A robot's forearm rolls on a hollow reducer at the front of the elbow. Between the fixed reducer and the turning hub, this ring must hold a shaft seal and help to clamp the reducer. One goes in each of 300 robots a year.

Axial distances are from the front of the reducer's flange:

- Flange: 147 mm across and 11 mm thick, with twelve clearance holes for M5 on a 132 mm circle, the first at 15°. Threads lie in the housing behind it.
- Reducer body: 115 mm across, 9 mm proud of the flange.
- A 6 mm hole in the flange, at 180° on the 132 mm circle, sets the angle.
- Hub: a 105 mm seal track from 13 to 39 mm. Beyond that it steps out and turns.
- At 0° on the same circle, a 4 mm pin comes through the forearm from the front to mark zero.
- An emergency stop tilts the joint with 780 N m.
- Dust and splashing water are outside.

The ring's work is to keep a seal true to the hub, so its seats are turned on one axis. It is made from hollow 6061-T6 bar, which spares boring out the middle, and painted.

A 115 mm register, 10 mm deep, centres it on the reducer's body. At the front a 120 mm seat, 8 mm deep, takes a 105 × 120 × 8 seal. The ring is 145 mm across and 38 mm long, which stops 1 mm short of the turning step.

The twelve M5 screws pass through ring and flange together. Tilt loads the worst screw with 4 × 780 / (12 × 0.132) = 2.0 kN, which an M5 of class 12.9 carries. The heads are sunk 10 mm. This leaves only 1.25 mm of wall to the seal's seat, and 0.45 mm at its lead-in, the price of keeping the given circle.

A reamed 4 mm hole at the back holds a stepped pin for the flange's 6 mm hole. Another in front takes the zeroing pin. Both fall midway between screws.

The model, in FreeCAD:

```python
"""Roll collar. z runs forward from the back of the reducer's flange, so the flange's front, the brief's datum, is at z = 11."""

import math
import FreeCAD as App
import Part
from FreeCAD import Vector

PIN_6 = (4, 12)
LEAD = 0.8  # lead-in chamfer
CLEAR = {3: 3.4, 4: 4.5, 5: 5.5, 6: 6.6, 8: 9, 10: 11, 12: 13.5}
SINK = {3: 6.5, 4: 8, 5: 9.5, 6: 11, 8: 14, 10: 17, 12: 19}  # counterbores
DRILL_POINT = 140
SMALL_ZERO_PIN = 4


def polar(r, angle):
    return r * math.cos(math.radians(angle)), r * math.sin(math.radians(angle))


def ring(pcd, count, start=0):
    return [polar(pcd / 2, start + k * 360 / count) for k in range(count)]


def turned(*points):
    """A solid of revolution about z through (diameter, z) points."""
    corners = [Vector(d / 2, 0, z) for d, z in points]
    profile = Part.Face(Part.makePolygon(corners + corners[:1]))
    return profile.revolve(Vector(0, 0, 0), Vector(0, 0, 1), 360)


def point(d):
    return d / 2 / math.tan(math.radians(DRILL_POINT / 2))


def clear(spots, m, grip, sink, start=-0.5):
    """Clearance holes under the heads, and counterbores sink high over them."""
    tool = turned((0, start), (CLEAR[m], start), (CLEAR[m], grip),
                  (SINK[m], grip), (SINK[m], grip + sink), (0, grip + sink))
    return [tool.translated(Vector(x, y, 0)) for x, y in spots]


def ream(face, d, length, spare=1):
    """spare: how much deeper it is drilled than reamed."""
    deep, core = length / 2 + 2 - spare, d - 0.2
    tool = turned((0, -deep - spare - point(core)), *[(core, -deep - spare)] * spare,
                  (core, -deep), (d, -deep), (d, 0), (0, 0))
    return tool.transformed(face.toMatrix())


SW4_FLANGE = 11
SW4_BODY = 115
COLLAR_D, COLLAR_L = 145, 38
SW4_BOLTS = (ring(132, 12, 15), 5, 39)  # through collar and flange
ZERO4 = (66, 0)
ROLL_SEAL = (105, 120, 8)


def mouth(d, z, way=1):
    """The profile points of a bore's lead-in at z, from the face inward; way: where the face looks."""
    return [(d + 2 * LEAD, z), (d, z - way * LEAD)]


COLLAR_DOWEL = (App.Placement(Vector(-66, 0, SW4_FLANGE), App.Rotation(Vector(1, 0, 0), 180)), *PIN_6)
COLLAR_ZERO = (App.Placement(Vector(*ZERO4, SW4_FLANGE + COLLAR_L), App.Rotation()), SMALL_ZERO_PIN, 12)


def collar_profile():
    low, high = SW4_FLANGE, SW4_FLANGE + COLLAR_L
    return [*mouth(SW4_BODY, low, -1)[::-1], (COLLAR_D, low), (COLLAR_D, high - 0.5), (COLLAR_D - 1, high),
            *mouth(ROLL_SEAL[1], high), (ROLL_SEAL[1], high - ROLL_SEAL[2]),
            (ROLL_SEAL[0] + 5, high - ROLL_SEAL[2]), (ROLL_SEAL[0] + 5, low + 10), (SW4_BODY, low + 10)]


collar = turned(*collar_profile())
collar = collar.cut(clear(*SW4_BOLTS, sink=12))
collar = collar.cut(ream(*COLLAR_DOWEL, spare=0))
collar = collar.cut(ream(*COLLAR_ZERO))

result = collar
Part.show(result)
```
